Each of 30 machines a year has an upright panel in its gas bay for 8 kg of parts. In mm right (x) and up from its front lower left corner on the bay floor, M6 screws join it to the floor at x 92 and 312 and to the deck, 733 up, at x 32 and 122, all 22 behind its face; a chamber hangs to 717 beyond x 179. M4 screws take flow controller (18,188.5), (36,257.5) and vent valve (12.5,398.7), (12.5,418.7), both on welded lines, regulator (103,193), (131,193), pressure switch (312,63), (332,63) and pilots (227,203), (337,203); a manifold at up to 200 °C has M5 mounts at (67,608.5), (277,608.5) and rear set screws at (132,623), (212,623), bottles, 62 mm wide in their heating jackets, at x 92, 172, 252 have 16 mm straps at 396, and 28 mm grommets sit at 298, x 92, 172, 212, 252.

One flat sheet can carry all the parts and be built up on the bench. Laser cutting places its many holes without a jig, and two folds make the feet, so 3 mm DC01 is used, powder-coated.

The main face is 352 mm wide and 670 mm high, which leaves 47 mm under the chamber for cables. Only an ear 150 mm wide goes on up to the deck, and it ends 29 mm before the chamber. Foot and ear are folded back by 35 mm, so their screws stay behind the face.

Some holes are slots:

- **Manifold:** 7 x 5.5 mm, lying flat. When hot, the aluminium grows by 210 x 23e-6 x 180 = 0.9 mm between its mounts.
- **Flow controller and vent valve:** 9 x 4.5 mm, upright, since the welded line sets their height.
- **Straps:** 22 x 4 mm, one on each side of every bottle.

Two 8 mm holes let a key reach the manifold's set screws from behind.

As drawn, the panel has no sure earth: 220 V heater leads are tied to its back and run through its grommets, but its screws bear on the powder coat. Before the machine is switched on, both M6 deck screws must get toothed lock washers under their heads, which bite through the coat and join the panel to the earthed deck.

The part in CadQuery (millimetres):

```python
"""Gas panel. From its lower left corner; it stands on the floor, and its ear is screwed to the deck."""

import cadquery as cq

SIDES = (-1, 1)
CLEAR = {3: 3.4, 4: 4.5, 5: 5.5, 6: 6.6, 8: 9, 12: 12.5}
TUBE, TUBE_R = 40, 3
THICK = 3
BASE_Z = 90
DECK_Z = 875
DECK_T = 15
SILL_Z, BAY_Z = BASE_Z + TUBE, DECK_Z - DECK_T
FLOOR_Z = SILL_Z - TUBE_R
WELD_STUB = 10  # the straight that an orbital head clamps beside a butt weld
GASKET_T = 0.7
MALE_L = 32
SLEEVE_L = 28
MFC_X = 75
MFC_Z = 350
MFC_L = 124
MFC_SCREWS = (18, 69)
SHUTOFF_L = 70
VENT_SCREWS = 20
VENT_SCREW_Y = -8
VENT_SLOT = 9
VALVE_MID_X, VALVE_PITCH, CARRIER_Z, CARRIER_UP = 220, 80, 750, 6.5
VALVE_XS = (-VALVE_PITCH, 0, VALVE_PITCH)
VALVE_W = 30
PORT_X = VALVE_W / 2 + WELD_STUB
BLOCK_MOUNTS = [(x, -8) for x in (-105, 105)]
BLOCK_SLOT = 7  # the manifold's screws slide as it grows with its heat
CARTRIDGE_X = 40
SET_SCREWS, SET_SCREW_HOLE = [(side * CARTRIDGE_X, CARRIER_UP) for side in SIDES], 8
COCK_L = 48
BOTTLE_D = 42
BOTTLE_L = 120
BOTTLE_CAP = 6
BOTTLE_NECK = 10
JACKET_T = 10
COCK_Z = BOTTLE_L + BOTTLE_CAP / 2 + BOTTLE_NECK + COCK_L / 2
JACKET_D = BOTTLE_D + 2 * JACKET_T
CRADLE_Z = 46
WEBBING_SLOT = (22, 4)
GAS_PANEL_X, GAS_PANEL_W, GAS_PANEL_H, GAS_EAR_W, GAS_FOOT, GAS_FOOT_HOLE = 48, 352, 670, 150, 35, 22
GAS_FOOT_XS, GAS_EAR_XS = (140, 360), (80, 170)
REGULATOR_AT, AIR_SWITCH_AT, PILOTS_AT = (165, 320), (370, 190), (330, 330)
REGULATOR_SCREWS = 28
AIR_SWITCH_SCREWS = 20
PILOT_SCREWS = 110
LEAD_Z, HOSE_GROMMET_X = 425, VALVE_MID_X + VALVE_PITCH / 2
GAS_GROMMETS = [(x, LEAD_Z) for x in (*[VALVE_MID_X + x for x in VALVE_XS], HOSE_GROMMET_X)]
GROMMET_HOLE = 28

MANIFOLD_Z = CARRIER_Z - CARRIER_UP
VENT_X, VENT_Z = MFC_X - CARRIER_UP, MFC_Z + MFC_L / 2 + GASKET_T + SLEEVE_L + SHUTOFF_L + PORT_X
TAIL_Z = MANIFOLD_Z - PORT_X - MALE_L - GASKET_T - SLEEVE_L
BOTTLE_Z = TAIL_Z - COCK_L / 2 - COCK_Z
GAS_UNIT_SCREWS = [(x + side * across / 2, z + side * up / 2) for (x, z), across, up in
                   (((MFC_X, MFC_Z), *MFC_SCREWS), (REGULATOR_AT, REGULATOR_SCREWS, 0), (AIR_SWITCH_AT, AIR_SWITCH_SCREWS, 0), (PILOTS_AT, PILOT_SCREWS, 0),
                    ((VENT_X + VENT_SCREW_Y, VENT_Z), 0, VENT_SCREWS)) for side in SIDES]


def on_panel(points):
    """Points of the machine's x and z, from the panel's lower left corner."""
    return [(x - GAS_PANEL_X, z - FLOOR_Z) for x, z in points]


high = BAY_Z - FLOOR_Z
bend = 2 * THICK  # outer radius; the inner one is THICK
holes = on_panel(GAS_UNIT_SCREWS)
webbing = on_panel([(VALVE_MID_X + x + side * (JACKET_D + WEBBING_SLOT[1]) / 2, BOTTLE_Z + CRADLE_Z) for x in VALVE_XS for side in SIDES])
mounts = on_panel([(VALVE_MID_X + x, MANIFOLD_Z + z) for x, z in BLOCK_MOUNTS])
set_screws = on_panel([(VALVE_MID_X + x, MANIFOLD_Z + z) for x, z in SET_SCREWS])

# the folded sheet, foot and upper lip included
part = (
    cq.Workplane("YZ")
    .moveTo(0, -GAS_FOOT)
    .lineTo(0, -bend)
    .tangentArcPoint((bend, 0), relative=False)
    .lineTo(high - bend, 0)
    .tangentArcPoint((high, -bend), relative=False)
    .lineTo(high, -GAS_FOOT)
    .lineTo(high - THICK, -GAS_FOOT)
    .lineTo(high - THICK, -bend)
    .tangentArcPoint((high - bend, -THICK), relative=False)
    .lineTo(bend, -THICK)
    .tangentArcPoint((THICK, -bend), relative=False)
    .lineTo(THICK, -GAS_FOOT)
    .close()
    .extrude(GAS_PANEL_W)
)

# only the ear reaches the deck
part = part.cut(
    cq.Workplane("XY")
    .moveTo(GAS_EAR_W, GAS_PANEL_H)
    .rect(GAS_PANEL_W, high, centered=False)
    .extrude(-2 * GAS_FOOT, both=True)
)

for xs, y in ((GAS_FOOT_XS, 0), (GAS_EAR_XS, high - THICK)):
    part = part.cut(
        cq.Workplane("XZ", origin=(0, y, 0))
        .pushPoints([(x - GAS_PANEL_X, -GAS_FOOT_HOLE) for x in xs])
        .circle(CLEAR[6] / 2)
        .extrude(-THICK)
    )

result = (
    part.faces(">Z").workplane(origin=(0, 0, 0))
    .pushPoints(holes[2:-2]).hole(CLEAR[4])
    # flow controller and vent valve take their height from the welded line
    .pushPoints(holes[:2] + holes[-2:]).slot2D(VENT_SLOT, CLEAR[4], 90).cutBlind(-THICK)
    .pushPoints(on_panel(GAS_GROMMETS)).hole(GROMMET_HOLE)
    .pushPoints(webbing).slot2D(*WEBBING_SLOT, 90).cutBlind(-THICK)
    .pushPoints(mounts).slot2D(BLOCK_SLOT, CLEAR[5]).cutBlind(-THICK)
    .pushPoints(set_screws).hole(SET_SCREW_HOLE)
)
```
